Rain and falling grit must stay off a lidar that stands on a vehicle's corner, without hiding its view outward. 60 a year.

Heights are from the lidar's seat, distances from the flat upright wall behind it.

- Lidar: 104 mm diameter, 72 mm high, its axis 75 mm from the wall. Its window lies between 18 and 58 mm and looks up to 15° above level.
- The wall has two M6 threads, 90 mm apart, 46 mm up, and a cable hole between them, 26 mm up, for an 18 mm grommet.
- The lidar's shelf has a 4 mm upright, 60 mm high, which must share those screws.
- A fixed body corner overhangs at 148 mm.
- The wall is about 160 mm wide.
- Outdoors; vibration and the odd knock.

One folded strip can be both back and roof. I use 4 mm S235, 130 mm wide: stiff enough to take a knock, and quick to cut and fold once.

The back lies on the wall from the seat upward, and the top of the bend, at about 137 mm, stays 11 mm below the overhang. It has two 6.6 mm holes for the shared screws and an 18 mm hole for the grommet. The shelf's upright lies on its front, so hood and shelf are clamped together without further fasteners.

From the top the roof slopes down to 76 mm at 140 mm from the wall, about 25°, so water runs off the outer edge and away from the wall. Over the lidar's far side it still clears the housing by about 5 mm. The edge stays about 10 mm above a ray that leaves the window at 15°. Its end is a half circle of 65 mm radius, which covers the 104 mm lidar all round and leaves no sharp corner where people pass.

The model, in FreeCAD:

```python
"""Lidar hood. y points up, with the lidar's seat at y = 604; z points away from the wall, whose face is z = 0."""

import FreeCAD as App
import Part
from FreeCAD import Vector

LIDAR_Z = 604
LIDAR_BRACKET_SCREWS = [(-45, 650), (45, 650)]
LIDAR_LEAD = (0, 630)
CLEAR = {3: 3.4, 4: 4.5, 5: 5.5, 6: 6.6, 8: 9, 10: 11, 12: 13.5, 16: 17.5, 20: 22}


def drill(shape, d, depth, places):
    holes = [Part.makeCylinder(d / 2, depth, Vector(x, y, 0)) for x, y in places]
    return shape.cut(holes)


def strip(start, root, end, t, r):
    """The section of a sheet that lies left of a line through the points, bent to the inside radius r."""
    ways = [(root - start).normalize(), (end - root).normalize()]
    left = [Vector(1, 0, 0).cross(way) for way in ways]
    centre = root + (left[0] + left[1]) * ((r + t) / (1 + left[0].dot(left[1])))
    middle = (left[0] + left[1]).normalize()
    near = [centre - v * (r + t) for v in (left[0], middle, left[1])]
    far = [centre - v * r for v in (left[1], middle, left[0])]
    edges = [
        Part.LineSegment(start, near[0]),
        Part.Arc(*near),
        Part.LineSegment(near[2], end),
        Part.LineSegment(end, end + left[1] * t),
        Part.LineSegment(end + left[1] * t, far[0]),
        Part.Arc(*far),
        Part.LineSegment(far[2], start + left[0] * t),
        Part.LineSegment(start + left[0] * t, start),
    ]
    return Part.Face(Part.Wire([e.toShape() for e in edges]))


BRACKET_T, BRACKET_LEAD = 4, 18
LIDAR_W = 130
LIDAR_REACH = 140
LIDAR_HOOD = (745, 680)
w = LIDAR_W

root = Vector(0, LIDAR_HOOD[0], 0)
tip = Vector(0, LIDAR_HOOD[1], LIDAR_REACH)
way = (tip - root).normalize()
side = Vector(w / 2, 0, 0)

# The bent sheet, up to where the hood's round end begins
neck = tip - way * (w / 2)
section = strip(Vector(0, LIDAR_Z, 0) - side, root - side, neck - side, BRACKET_T, BRACKET_T)
bracket = section.extrude(Vector(w, 0, 0))

# The round end
end = Part.Face(Part.Wire([
    Part.Arc(neck - side, tip, neck + side).toShape(),
    Part.LineSegment(neck + side, neck - side).toShape(),
]))
bracket = bracket.fuse(end.extrude(Vector(1, 0, 0).cross(way) * BRACKET_T)).removeSplitter()

bracket = drill(bracket, CLEAR[6], BRACKET_T, LIDAR_BRACKET_SCREWS)
bracket = drill(bracket, BRACKET_LEAD, BRACKET_T, [LIDAR_LEAD])

result = bracket
Part.show(result)
```
